The last compound gear before a servo's output carries 0.30 N m at stall and turns on a fixed, ground 1.5 mm pin. Taking heights from its lower end face, it drives an output gear of 26-tooth pitch at module 0.3, from 0.05 to 3.95 mm on an axis 5.55 mm away, and is driven by a ten-tooth pinion of module 0.25, from 4.1 to 6.4 mm on an axis 5 mm away; all teeth have 20 degrees, pinions are shifted out and wheels in by 0.35 module. The output shaft is 3.025 mm across beside the wheel, a bearing hangs over it at 6.4 mm, and the pin's upper seat, in a boss 2.9 mm across, has to reach down to 5.45 mm to be long enough. We build 30,000 a year and can't hob under module 0.3.

The pinion does the heavy work: 0.30 N m / 1.65 mm is about 180 N, before friction, on its eleven teeth. Contact stress reaches some 2,000 MPa over the 3.9 mm face, so the gear is of case-hardened 16MnCr5. The wheel's module of 0.25 is too fine to hob, and one moulding from steel powder makes both toothings and leaves no joint to slip.

The wheel has 30 teeth and is 7.8 mm across. It passes the output shaft with 0.125 mm to spare, so it can't grow.

The pin's seat has to come down below the wheel's top face. A well 3.3 mm across and 0.8 deep lets the boss in, with 0.2 mm round it and 0.15 under it, and still leaves 1.15 mm of wheel below. The bore is sized for 0.01 mm of play, and a chamfer at the bottom of the well leads the pin in.

CAD program (CadQuery, mm):

```python
"""Fourth gear, drawn upside down: the wheel's top face lies on z = 0 and the pinion points up, so z is 6.1 mm less the brief's height."""

import math
import cadquery as cq

LEAD_IN = 0.3
MOTOR_FACE_Z = 13.4
# module, pinion, wheel, z, face, backlash
MESHES = (
    (0.15, 10, 26, 14.35, 0.55, 0.025),
    (0.15, 9, 31, 16.1, 0.8, 0.025),
    (0.15, 10, 45, 17.35, 1.4, 0.025),
    (0.25, 10, 30, 15.1, 1.95, 0.025),
    (0.3, 11, 26, 11, 3.9, 0.015),
)
PRESSURE_ANGLE, SHIFT = 20, 0.35  # pinions are shifted out and wheels in, and the backlash comes off the wheels
RUNNING_PLAY = 0.01  # of each gear's sized bore on its ground pin; with the backlash, 0.8 degrees at the output
WELL = (3.3, 0.8)  # in the fourth wheel: the top case's boss reaches down into it, for a longer seat
GATE_POCKETS, GATE_POCKET_DEEP = ((1.2, 0.7), (1.4, 0.7), (2.2, 1.1), (2.5, 1.1)), 0.1  # radius and size; they sink each wheel's gate below its face
# d, length, foot_z, pinion_end_z
SPINDLES = (
    (0.6, 6, MOTOR_FACE_Z, 17),
    (0.6, 6, 14.6, 18.85),
    (1, 7.8, MOTOR_FACE_Z, 15.05),
    (1.5, 10.5, 8.5, 10.95),
)
PIN_PRESS = 0.005


def polar(radius, degrees, origin=(0, 0)):
    return (origin[0] + radius * math.cos(math.radians(degrees)), origin[1] + radius * math.sin(math.radians(degrees)))


def gear_ends(k):
    """Lower and upper end face of compound gear k."""
    _, _, _, z, face, _ = MESHES[k]
    _, _, _, end = SPINDLES[k]
    return (z, end) if end > z else (end, z + face)


def tip_radius(module, teeth, shift):
    return module * (teeth / 2 + 1 + shift)


def gear_bore(k):
    return SPINDLES[k][0] + PIN_PRESS + RUNNING_PLAY


def toothed(module, teeth, shift, backlash=0):
    """A spur gear, one tooth on +x. Each root is one arc that is tangent to both involute flanks."""
    angle, pitch = math.radians(PRESSURE_ANGLE), 360 / teeth
    base = module * teeth / 2 * math.cos(angle)
    tip = tip_radius(module, teeth, shift)
    root = tip - 2.25 * module
    at_base = (math.pi / 2 + 2 * shift * math.tan(angle) - backlash / module) / teeth + math.tan(angle) - angle

    def flank(radius):
        """Half the tooth's angle and the flank's lean at that radius; inside the base circle the flank is radial."""
        lean = math.acos(min(base / radius, 1))
        return at_base - math.tan(lean) + lean, lean

    # The flank's foot lies where the root arc just reaches the root circle
    foot = root + module / 2
    for _ in range(12):
        half, lean = flank(foot)
        gap = math.pi / teeth - half
        foot += root - foot * (math.cos(gap) - math.sin(gap) * math.tan((math.pi / 2 - gap - lean) / 2))
    radii = [foot + (tip - foot) * share for share in (0, 0.1, 0.2, 0.35, 0.5, 0.75, 1)]
    points = [(r, math.degrees(flank(r)[0])) for r in radii]
    gear = cq.Workplane("XY")
    for middle in (tooth * pitch for tooth in range(teeth)):
        rising, falling = ([polar(r, middle + side * half) for r, half in points] for side in (-1, 1))
        gear = (
            gear.spline(rising)
            .threePointArc(polar(tip, middle), falling[-1])
            .spline(falling[::-1])
            .threePointArc(polar(root, middle + pitch / 2), polar(foot, middle + pitch - points[0][1]))
        )
    return gear.close()


def wheel_sketch(mesh):
    module, _, wheel, _, _, backlash = mesh
    return toothed(module, wheel, -SHIFT, backlash)


def pinion_sketch(mesh):
    module, pinion, _, _, _, _ = mesh
    return toothed(module, pinion, SHIFT)


k = 3

mesh, bore, mouth = MESHES[k], gear_bore(k) / 2, WELL[1]
face = mesh[4]
(bottom, top), (gate_x, pocket_d) = gear_ends(k), GATE_POCKETS[k]

result = (
    wheel_sketch(mesh)
    .extrude(face)
    .union(pinion_sketch(MESHES[k + 1]).extrude(top - bottom))
    .cut(cq.Workplane("XY").circle(bore).extrude(top - bottom))
    .cut(cq.Workplane("XY").circle(WELL[0] / 2).extrude(mouth))
    .cut(cq.Workplane(obj=cq.Solid.makeCone(bore + LEAD_IN, bore, LEAD_IN, pnt=cq.Vector(0, 0, mouth))))
    .cut(cq.Workplane("XY").center(gate_x, 0).circle(pocket_d / 2).extrude(GATE_POCKET_DEEP))
)
```
